A servo motor's rotor has two of these cores end to end on its shaft, the second turned 3 degrees from the first to cancel cogging. 100,000 are needed a year.

- Shaft seat: 22.05 mm in diameter. The two cores together fill 44 mm between end rings.
- Each core carries ten arc magnets, 21.9 mm long. Their backs lie at radius 18.05, which includes a glue line of 0.05. Each spans 30.8 degrees and is 2.2 mm thick at its edges.
- The magnets must find their places at an even 36 degrees without a fixture.
- The core carries the magnets' flux and passes on 3.6 N m, half of the motor's peak torque.

The shape is the same all along its length, and the rotor's flux is nearly steady, so the core needn't be built of thin sheets. I press it from iron powder, sinter it, and size the bore.

It is 36 mm across and 22 long, so two equal pieces fill the seat. Ten ribs on the outside locate the magnets. Between neighbours there is 1.64 mm at the magnets' backs. A rib 1.5 wide leaves about 0.07 each side. The ribs stand only 0.7 high against magnet edges of 2.2, enough to locate them without bridging the poles with iron.

The 22 mm bore is 0.05 under the shaft's seat. At 11 mm radius, 3.6 N m is only 330 N, so the press fit needs no key, and the 3 degrees are set as the second core goes on. A 0.4 chamfer at one end of the bore leads it on to the shaft.

The model, in CadQuery:

```python
"""Rotor core."""

import cadquery as cq

LEAD_IN = 0.4
CORE_BORE = 22
CORE_D = 36
CORE_RIB_W = 1.5
CORE_RIB_H = 0.7
POLES = 10
CORE_L = 22

rib = (
    cq.Workplane("XY")
    .box(2 * CORE_RIB_H, CORE_RIB_W, CORE_L, centered=(True, True, False))
    .edges("|Z")
    .fillet(0.3)
)
ribs = (
    cq.Workplane("XY")
    .polarArray(CORE_D / 2, 180 / POLES, 360, POLES)
    .eachpoint(lambda loc: rib.val().moved(loc))
)

core = (
    cq.Workplane("XY")
    .circle(CORE_D / 2)
    .circle(CORE_BORE / 2)
    .extrude(CORE_L)
    .faces(">Z")
    .edges(cq.selectors.RadiusNthSelector(0))
    .chamfer(LEAD_IN)
    .union(ribs)
)

result = core
```
